Ballast slab, foremost of four under a forklift's cast counterweight. It should weigh as much as its place allows. x runs forward from the drive axle, y to the left, z from the floor.

- Place: x −1,510 to −1,345 at the foot. The shell's front wall leans back, to x −1,355 at the top. Shell above: z 1,242 in the middle, 1,208 at y ±370. Shell walls at y ±510.
- Stands on a plate at z 670. Two M20 bolts rise 38 out of it at x −1,468, y ±456.
- Frame sides, 12 thick, pass through at y ±392 to ±404, up to z 888. They stand on the plate, with a weld fillet along each flank.
- Radiator and hoses fill y ±346 up to z 1,000.
- A lagged exhaust, 65 thick, bends past on the left, out to y 368 and up to z 785.
- An intake pipe, 45 thick, comes down at x −1,468, y −270.

It is lowered by crane from above. 150 a year.

Weight per euro decides, so this is S235 plate, 150 thick, flame cut to outline and then drilled. It fills the given depth but for 15 at the foot and 5 at the top. Its face measures about 0.283 m², which makes 0.283 × 0.15 × 7,850 = 330 kg.

The slab is an arch 1,000 wide. The opening is 700 wide and reaches z 1,015, clear of radiator and hoses. Slots 24 wide, up to z 896, give the frame sides 6 on each flank, enough for flame-cut edges and welding distortion. It is not enough for the fillets at the foot: one with a throat of 5 is 7 wide, and the slab would sit on the welds. So the slots' lower edges have chamfers of 10 × 10, flame cut with the outline; they keep 6 clear of such a fillet.

On the left I cut away the strip between arch and slot up to z 820, since the exhaust bends through there. The outer legs keep 90 of width, 80 at the foot, and the M20 threads sit in their middle, 50 deep.

The roof follows the shell, 6 below it. A flat on the ridge has an M20 thread, 42 deep, for the eye bolt. A 50 bore passes the intake pipe.

The model, in CadQuery:

```python
"""Front slab."""

import cadquery as cq

SIDES = (-1, 1)
SIDE_Y = 392
SIDE_T = 12
TAIL_Z = 645
TAIL_T = 25
TAIL_Y = 500
WEIGHT_Z = 642
WEIGHT_TOP = [(-1425, 1303, 1272, 1224), (-2020, 1261, 1213, 1177)]  # x, then z at the ridge, crease and side
CREASE_Y = 370
CAVE_Z = 1015
SHELL_T = 55
SLAB_X, SLAB_T, SLAB_BOLT, SLAB_CAVE, SLAB_SLOT = -1510, 150, 42, 350, 226  # rear face; half the arch
SLOT_CHAMFER = 10  # clears the weld fillets at the frame sides' feet
EYE_DEPTH = 42
EYE_SEAT = 30
WEIGHT_BOLT_Y = 456
INTAKE = (-1468, -270, 1277)
EXHAUST_ROOM = 150

FOOT = TAIL_Z + TAIL_T


def rounded(width, height, radius, centre):
    """A bar through the slab with rounded corners, centred on (y, z)."""
    return cq.Workplane("YZ").center(*centre).rect(width, height).extrude(SLAB_T).edges("|X").fillet(radius)


def holes(diameter, points, z, depth):
    """Upright holes from height z; a negative depth goes down."""
    return cq.Workplane("XY", origin=(0, 0, z)).pushPoints(points).circle(diameter / 2).extrude(depth)


def weight_top(x):
    """The height of the ridge, crease and side at x."""
    (x0, *high), (x1, *low) = WEIGHT_TOP
    return [a + (b - a) * (x - x0) / (x1 - x0) for a, b in zip(high, low)]


def roof(y):
    """The height of the slab's top at y, under the counterweight's roof."""
    ridge, crease, side = (z - SHELL_T - 6 for z in weight_top(SLAB_X))
    if y <= CREASE_Y:
        return ridge + (crease - ridge) * y / CREASE_Y
    return crease + (side - crease) * (y - CREASE_Y) / 200


# The flat on the ridge seats an eye bolt.
half = [(TAIL_Y, FOOT)] + [(y, roof(y)) for y in (TAIL_Y, CREASE_Y, EYE_SEAT)]
slab = (
    cq.Workplane("YZ")
    .polyline(half + [(-y, z) for y, z in reversed(half)])
    .close()
    .extrude(SLAB_T)
    .faces("<Y or >Y")
    .edges(">Z")
    .fillet(15)
)
slab = slab.cut(holes(20, [(SLAB_T / 2, 0)], roof(EYE_SEAT), -EYE_DEPTH))

# The arch in which radiator and silencer stand.
cave = (
    cq.Workplane("XY", origin=(0, 0, WEIGHT_Z - 60))
    .box(SLAB_T, 2 * SLAB_CAVE, CAVE_Z - WEIGHT_Z + 60, centered=(False, True, False))
    .edges("|X and >Z")
    .fillet(30)
)
slab = slab.cut(cave)

for s in SIDES:  # the frame sides pass through these slots
    middle, reach = s * (SIDE_Y + SIDE_T / 2), SIDE_T / 2 + 6 + SLOT_CHAMFER
    slab = slab.cut(rounded(SIDE_T + 12, 2 * SLAB_SLOT, 10, (middle, FOOT)))
    chamfer = (
        cq.Workplane("YZ")
        .polyline([(middle - reach - 1, FOOT - 1), (middle + reach + 1, FOOT - 1), (middle, FOOT + reach)])
        .close()
        .extrude(SLAB_T)
    )
    slab = slab.cut(chamfer)  # chamfers the slot's lower edges

slab = slab.cut(holes(20, [(SLAB_BOLT, s * WEIGHT_BOLT_Y) for s in SIDES], FOOT, 50))

slab = slab.cut(rounded(2 * (SIDE_Y - SLAB_CAVE), 2 * EXHAUST_ROOM, 10, (SLAB_CAVE + SIDE_T, FOOT)))  # the exhaust passes here
slab = slab.cut(holes(50, [(INTAKE[0] - SLAB_X, INTAKE[1])], CAVE_Z, 300))

result = slab
```
